Design the bracket that carries an ejector lever at each end of a rack card and ties the front panel to the board. There are two per card, at opposite ends, so 5,000 a year.

Datum: the axis of the board's 2.7 mm hole, at the board's top face. "Out" is toward the card's end.

- **Panel:** rear face 6.07 mm in front. Its countersunk M2.5 x 8 screw enters 3.5 in and 5.4 up, and reaches 5.5 behind the panel.
- **Lever:** 4 mm web, hub radius 3, mid-plane 5.75 up, with a 0.7 mm spring washer under it. It turns 35.5° on a 2 x 10 mm pin, 4.475 out and 2.97 in front, and leaves through the panel.
- **Card guide:** covers the board from 3.05 out, 2.5 mm high, starting 0.93 behind the datum.
- **Rack rail:** starts 11.575 out.
- **Height:** 13.71 mm above the board, including a 2.1 mm screw head.

The pin can load it with 240 N, mostly toward the panel. Dry air, 0 to 55 °C.

One casting should serve both ends, so the shape is symmetric about its half height and is simply turned over. Lever and washer together centre 5.4 mm above the board, which makes the block 10.8 mm high. With the screw head that is 12.9 mm, inside the limit.

Zinc die casting gives the forked shape at 5,000 a year and takes the panel screw in its own thread, 6.4 mm deep in a round boss. Pin and screw holes are drilled.

The lever's slot is 4.7 mm at its closed end and widens toward the panel by 1.5° a side. The pin sits about 2.6 mm deep in each cheek, so 240 N gives 240 / (2 x 2.6 x 2) = 23 MPa of bearing pressure.

Both faces are cut back 2.5 mm for the guide, without play. The outer lug ends 10.4 out, clear of the rail. The tight spot is the wall between slot and board screw, 0.8 mm.

CAD program (FreeCAD, mm):

```python
"""Base.

Origin: on the axis of the board's hole, at half the base's height, 5.4 above the board.
x runs out toward the card's end, y away from the panel.
"""

import FreeCAD as App
import Part
from FreeCAD import Vector
from math import cos, radians, sin, tan

BOARD_L = 233.35
BASE_X = 111.125
HOLE_Y = 6.07
GUIDE = 2.5  # the card guides need this much of each side edge, and of the height above it
M, CLEAR_D, PITCH_M = 2.5, 2.7, 0.45  # board, panel and rack screws
DRAFT = 1
PIVOT_X, PIVOT_Y = 115.6, 3.1  # the lever's pin, from the card's middle and from the panel's rear face
PIN_D = 2
WEB_T = 4
HUB_R = 3
WAVE_H = 0.7
BASE_H, BASE_IN, BASE_OUT, BASE_BACK = 10.8, 3.2, 5.8, 3.4
LUG_OUT, LUG_BACK, LUG_SLOPE = 10.4, 0.9, 29
SLOT_H, SLOT_R, SLOT_DRAFT = WEB_T + WAVE_H, HUB_R + 0.2, 1.5
BOSS_X, BOSS_D, BOSS_L, BOSS_TAP = -3.5, 4.8, 8.8, 6.4  # takes the panel screw


def rounded(points, r, inset, z):
    """Counterclockwise outline with corners of radius r, then moved inward by inset."""
    arcs = []
    for i, (px, py) in enumerate(points):
        p = Vector(px, py, z)
        before = Vector(*points[i - 1], z)
        after = Vector(*points[(i + 1) % len(points)], z)
        u, v = (p - before).normalize(), (after - p).normalize()
        n, m = Vector(-u.y, u.x, 0), Vector(-v.y, v.x, 0)  # inward normals
        turn = 1 if u.cross(v).z > 0 else -1  # -1 at an inside corner
        center = p + (n + m) * (turn * r / (1 + n.dot(m)))
        reach = inset - turn * r
        arcs.append(Part.Arc(center + n * reach, center + (n + m).normalize() * reach, center + m * reach).toShape())
    edges = []
    for i, arc in enumerate(arcs):
        following = arcs[(i + 1) % len(arcs)]
        start = arc.valueAt(arc.LastParameter)
        end = following.valueAt(following.FirstParameter)
        edges += [arc, Part.LineSegment(start, end).toShape()]
    return Part.Wire(edges)


def drafted(points, r, z, height):
    """Solid from z to z + height that narrows by DRAFT."""
    inset = abs(height) * tan(radians(DRAFT))
    return Part.makeLoft([rounded(points, r, 0, z), rounded(points, r, inset, z + height)], True, True)


def base_slot():
    """The lever's web runs here. Its round end lines hub and washer up with the pin; it widens toward the panel."""
    x, y = PIVOT_X - BASE_X, PIVOT_Y - HOLE_Y
    z = -SLOT_H
    circle = Part.Circle(Vector(x, y, z), Vector(0, 0, 1), SLOT_R)
    end = Part.ArcOfCircle(circle, radians(80), radians(180 - SLOT_DRAFT)).toShape()
    first, last = end.valueAt(end.FirstParameter), end.valueAt(end.LastParameter)
    along = Vector(-sin(radians(SLOT_DRAFT)), -cos(radians(SLOT_DRAFT)), 0)
    sides = Part.makePolygon([last, last + along * HOLE_Y, Vector(LUG_OUT + 1, y - HOLE_Y, z),
                              Vector(LUG_OUT + 1, BASE_BACK + 2, z), first])
    slot = Part.Face(Part.Wire([end] + sides.Edges)).extrude(Vector(0, 0, 2 * SLOT_H))

    front, back = y - 2 * HOLE_Y, BASE_BACK + 3
    front_h, back_h = [SLOT_H / 2 - (at - y - HUB_R) * tan(radians(SLOT_DRAFT)) for at in (front, back)]
    wedge = Part.Face(Part.makePolygon([
        Vector(-LUG_OUT, front, -front_h), Vector(-LUG_OUT, back, -back_h),
        Vector(-LUG_OUT, back, back_h), Vector(-LUG_OUT, front, front_h),
        Vector(-LUG_OUT, front, -front_h)])).extrude(Vector(3 * LUG_OUT, 0, 0))
    slot = slot.common(wedge)
    # all edges but the upright ones
    return slot.makeFillet(0.2, [e for e in slot.Edges if e.BoundBox.ZLength < SLOT_H / 2])


def base_block():
    lug_end = LUG_BACK - (LUG_OUT - BASE_OUT) * tan(radians(LUG_SLOPE))
    plan = [(-BASE_IN, -HOLE_Y - 1), (LUG_OUT, -HOLE_Y - 1), (LUG_OUT, lug_end), (BASE_OUT, LUG_BACK),
            (BASE_OUT, BASE_BACK), (-BASE_IN, BASE_BACK)]
    base = drafted(plan, 0.6, 0, BASE_H / 2).fuse(drafted(plan, 0.6, 0, -BASE_H / 2))
    x, y = BOARD_L / 2 - GUIDE - BASE_X, LUG_BACK
    room = [(x, y), (x + BASE_OUT, y), (x + BASE_OUT, y + BASE_OUT), (x, y + BASE_OUT)]
    for side in (-1, 1):  # room for a card guide whose nose begins 7 or more behind the rail's face
        base = base.cut(drafted(room, 0.6, side * BASE_H / 2, -side * GUIDE))
    base = base.fuse(Part.makeCylinder(BOSS_D / 2, BOSS_L + 0.5, Vector(BOSS_X, -HOLE_Y - 0.5, 0), Vector(0, 1, 0)))
    # flat seat on the panel
    return base.cut(Part.makeBox(40, 5, 40, Vector(-20, -HOLE_Y - 5, -20))).removeSplitter()


block, slot = base_block(), base_slot()
base = block.cut(slot)
base = base.cut(Part.makeCylinder(CLEAR_D / 2, 2 * BASE_H, Vector(0, 0, -BASE_H)))
base = base.cut(Part.makeCylinder(PIN_D / 2, 2 * BASE_H, Vector(PIVOT_X - BASE_X, PIVOT_Y - HOLE_Y, -BASE_H)))
seat = Vector(BOSS_X, -HOLE_Y, 0)
base = base.cut(Part.makeCylinder(M / 2, BOSS_TAP, seat, Vector(0, 1, 0)))
base = base.cut(Part.makeCylinder((M - PITCH_M) / 2, BOSS_TAP + 3 * PITCH_M, seat, Vector(0, 1, 0)))

result = base.removeSplitter()
Part.show(result)
```
